Between the two moulded side covers of a palletizing robot's turret is an opening 366 mm wide, and this part closes it in front, below the arm. Distances count forward from the waist axis, heights from the deck's underside. The covers' front edge stands upright at 390 mm, turns at height 225 mm with an 80 mm radius, and slopes back to 190 mm, 9 mm below the deck. The panel's top belongs at 460 mm, and the arm sweeps 19 mm above that. Two posts with M6 threads end at 388 mm, at height 317 mm, 55 mm to each side. The deck has M6 threads 166 mm forward, 150 mm to each side. It keeps out hands and cardboard dust and must come off for service. 100 a year.

Nothing loads this panel but a hand, so 2 mm DC01 sheet is enough, provided its top edge is stiffened. At this volume I laser-cut and bend it; no tool has to be paid for.

It is 362 mm wide, which leaves 2 mm to each cover. The knee has an inner radius of 78 mm, so the outside follows the covers' 80 mm; it is rolled, not folded.

The top edge is the delicate one, because the arm passes 19 mm above it. A lip turned straight inward would lie flat under the arm. I make it 12 mm long and let it fall by 30 degrees, so the edge is stiff and everything behind the bend drops away from the arm.

The bottom lip lies flat under the deck. Four 6.6 mm holes, two there and two in front of the posts, take the screws, and all four are reached from outside.

CAD program (CadQuery, mm):

```python
"""Front panel. X points to the rear from the waist axis, so forward is negative; Y points up from the floor, with the deck's underside at 865; Z runs across."""

import math
import cadquery as cq


def polar(r, degrees, at=(0, 0)):
    return (at[0] + r * math.cos(math.radians(degrees)), at[1] + r * math.sin(math.radians(degrees)))


def heading(a, b):
    return math.degrees(math.atan2(b[1] - a[1], b[0] - a[0]))


CLEAR = {3: 3.4, 4: 4.5, 5: 5.5, 6: 6.6, 8: 9, 10: 11, 12: 13.5, 16: 17.5, 20: 22}  # ISO 273 medium
SHEET = 2
DECK_Z = 865
FRONT_POSTS = [(-55, 1182), (55, 1182)]
PANEL_LIP_Y, FRONT_LIP_SCREW = 150, -166
SHELL_FRONT = -390
SHELL_BOTTOM = 856
SILL = 1325
SLOT_HALF = 183
COVER_ROUND = 80
CHIN = 1090
CHIN_FOOT = -190
PANEL_HALF = SLOT_HALF - 2
SILL_LIP = (12, 30)  # length and fall of the front panel's lip, which ducks under the lower arm


def bent(path, thickness, radius, half):
    """A strip bent along its centre line, half its width to each side; a corner may carry an inner radius of its own."""
    ways = [heading(a, b) for a, b in zip(path, path[1:])]
    left, right = [], []
    for (x, y, *own), came, goes in zip(path, ways[:1] + ways, ways + ways[-1:]):
        turn = (goes - came + 180) % 360 - 180
        out, inner = thickness / 2 / math.cos(math.radians(turn / 2)), own[0] if own else radius
        left.append((*polar(out, came + turn / 2 + 90, (x, y)), turn and inner + thickness * (turn < 0)))
        right.append((*polar(out, came + turn / 2 - 90, (x, y)), turn and inner + thickness * (turn > 0)))
    corners = right + left[::-1]

    strip = (
        cq.Workplane("XY", origin=(0, 0, -half))
        .polyline([(x, y) for x, y, _ in corners])
        .close()
        .extrude(2 * half)
    )
    for x, y, r in corners:
        if r:
            strip = strip.edges("|Z").edges(cq.selectors.NearestToPointSelector((x, y, 0))).fillet(r)
    return strip


FRONT_LIP_SCREWS = [(FRONT_LIP_SCREW, -PANEL_LIP_Y), (FRONT_LIP_SCREW, PANEL_LIP_Y)]

# The panel's centre line: the sill's lip, the upright, the slope and the lip under the deck
length, fall = SILL_LIP
inner, under = SHELL_FRONT + SHEET / 2, DECK_Z - SHEET / 2
toe = CHIN_FOOT + (SHELL_FRONT - CHIN_FOOT) * (under - SHELL_BOTTOM) / (CHIN - SHELL_BOTTOM) + SHEET / 2
crest = (inner, SILL - 2 * SHEET + 1.5 * SHEET * math.tan(math.radians(45 + fall / 2)))
FRONT_PANEL_PATH = [
    polar(length, -fall, crest),
    crest,
    (inner, CHIN, COVER_ROUND - SHEET),
    (toe, under),
    (FRONT_LIP_SCREW + 14, under),
]

panel = bent(FRONT_PANEL_PATH, SHEET, SHEET, PANEL_HALF)
panel = (
    panel.copyWorkplane(cq.Workplane("YZ", origin=(SHELL_FRONT + SHEET, 0, 0)))
    .pushPoints([(z, y) for y, z in FRONT_POSTS])
    .hole(CLEAR[6], SHEET)
)
panel = (
    panel.copyWorkplane(cq.Workplane("ZX", origin=(0, DECK_Z, 0)))
    .pushPoints([(y, x) for x, y in FRONT_LIP_SCREWS])
    .hole(CLEAR[6], SHEET)
)

result = panel
```
